- The connecting rod of a large robot's parallelogram: it passes the elbow drive's force from a crank up to the forearm's lever.
- Datum: lower pin centre; z toward the upper pin, x to the robot's rear. The pins are parallel and 1,120 mm apart.
- Each pin carries two taper roller bearings, 60 × 110 × 23.75, with their inner faces 18 mm apart, and a lip seal 110 mm across and 8 mm wide outside each.
- Crank and lever each have a slot 104 mm wide for it.
- At full reach the arm's hub, a drum of 215 mm radius, stands in the link's plane with its centre at x = -192, z = 526. Clear it by 10 mm.
- Force along the pins' line: 80 kN held, 170 kN at the drive's peak, either way.
- Bearings must be regreasable. 400 a year.

A straight bar would run into the hub, so the link bows to the rear. Its front edge passes the drum with about 15 mm to spare.

The bow costs bending. Near z = 640 the section is centred 109 mm off the line of force. There it is an H, 103 mm wide and 88 mm thick, with edges of about 20 mm and a 24 mm web. At 170 kN bending and pull together give about 180 MPa, and at 80 kN about 85.

Ductile iron, sand cast, makes this bowed H in one piece and pays at 400 a year. Four pockets on each side lighten it; their walls have 4° of draft so the pattern lifts out.

Each eye is 90 mm wide, 7 mm clear of the slot on both sides. Bearing seats are bored from both faces, down to an 18 mm rib that backs the outer rings. A grease port enters each eye between its two bearings.

CAD program (CadQuery, mm):

```python
"""Link."""

import math
import cadquery as cq

SIDES = (-1, 1)


def polar(radius, angle):
    return radius * math.cos(math.radians(angle)), radius * math.sin(math.radians(angle))


DRAFT = 1.5
LEAD_IN = 0.8
ARM = 1120
BEARING_OUTSIDE = 110  # 30212
LINK_HALF, LINK_RIB, LINK_WEB = 45, 9, 12
LINK = [(0, 0, 84), (120, 500, 55), (92, 770, 55), (0, ARM, 80), (-342, 620, -400)]
LINK_POCKETS = [[(2, 135, 16), (76, 125, 16), (130, 430, 16), (78, 430, 16)], [(90, 515, 14), (140, 512, 14), (135, 565, 14), (93, 565, 14)],
                [(95, 630, 14), (128, 630, 14), (117, 735, 14), (80, 735, 14)], [(58, 810, 14), (102, 810, 14), (64, 1000, 14), (5, 990, 14)]]


def belt(discs, y):
    """The outline that a belt makes, run anticlockwise round discs (x, z, radius); it runs the other way round one of negative radius."""
    spans = []
    for (x0, y0, r0), (x1, y1, r1) in zip(discs, [*discs[1:], discs[0]]):
        out = math.degrees(math.atan2(y1 - y0, x1 - x0) - math.acos((r0 - r1) / math.hypot(x1 - x0, y1 - y0)))
        (dx0, dy0), (dx1, dy1) = polar(r0, out), polar(r1, out)
        spans.append(((x0 + dx0, y0 + dy0), (x1 + dx1, y1 + dy1), out))
    path = cq.Workplane("XZ", origin=(0, y, 0)).moveTo(*spans[-1][1])
    for (x, y, r), before, after in zip(discs, [spans[-1], *spans], spans):
        wrap = (after[2] - before[2]) % math.copysign(360, r)
        dx, dy = polar(r, before[2] + wrap / 2)
        path = path.threePointArc((x + dx, y + dy), after[0]).lineTo(*after[1])
    return path.close()


def slab(discs, start, end, edge, draft=DRAFT):
    """A cast wall or pocket: the outline at y = start, drawn in by the draft toward end, with a rounded edge there."""
    return belt(discs, start).extrude(start - end, taper=draft).faces("<Y").edges().fillet(edge)


def spin(points, z):
    """Revolves the section (radius, y) about the axis of the eye at height z."""
    return cq.Workplane("XY", origin=(0, 0, z)).polyline(points).close().revolve(360, (0, 0, 0), (0, 1, 0))


link = slab(LINK, 0, -(LINK_HALF - 1), 8).mirror("XZ", union=True)

for discs in LINK_POCKETS:
    pocket = slab(discs, LINK_HALF, LINK_WEB, 6, draft=4)
    link = link.cut(pocket).cut(pocket.mirror("XZ"))

# drafted round bosses, faced to the width of the link
for z in (0, ARM):
    link = link.union(spin([
        (0, -LINK_HALF), (68.2, -LINK_HALF), (68.6, -LINK_HALF + 6),
        (68.6, LINK_HALF - 6), (68.2, LINK_HALF), (0, LINK_HALF)], z))

# two bearing seats in each eye, with a rib between them
seat, rib = BEARING_OUTSIDE / 2, 98 / 2
for z in (0, ARM):
    link = link.cut(spin([
        (0, -LINK_HALF - 0.2), (seat + LEAD_IN + 0.2, -LINK_HALF - 0.2), (seat, -LINK_HALF + LEAD_IN),
        (seat, -LINK_RIB), (rib, -LINK_RIB), (rib, LINK_RIB), (seat, LINK_RIB),
        (seat, LINK_HALF - LEAD_IN), (seat + LEAD_IN + 0.2, LINK_HALF + 0.2), (0, LINK_HALF + 0.2)], z))

# grease port and grease way, between the two bearings of each eye
for way, (_, z, radius) in zip(SIDES, (LINK[0], LINK[3])):
    mouth = cq.Workplane("XY", origin=(0, 0, z + way * (radius + 1)))
    link = link.cut(mouth.circle(10 / 2).extrude(-way * 11))
    link = link.cut(mouth.circle(8.5 / 2).extrude(-way * 40))

result = link
```
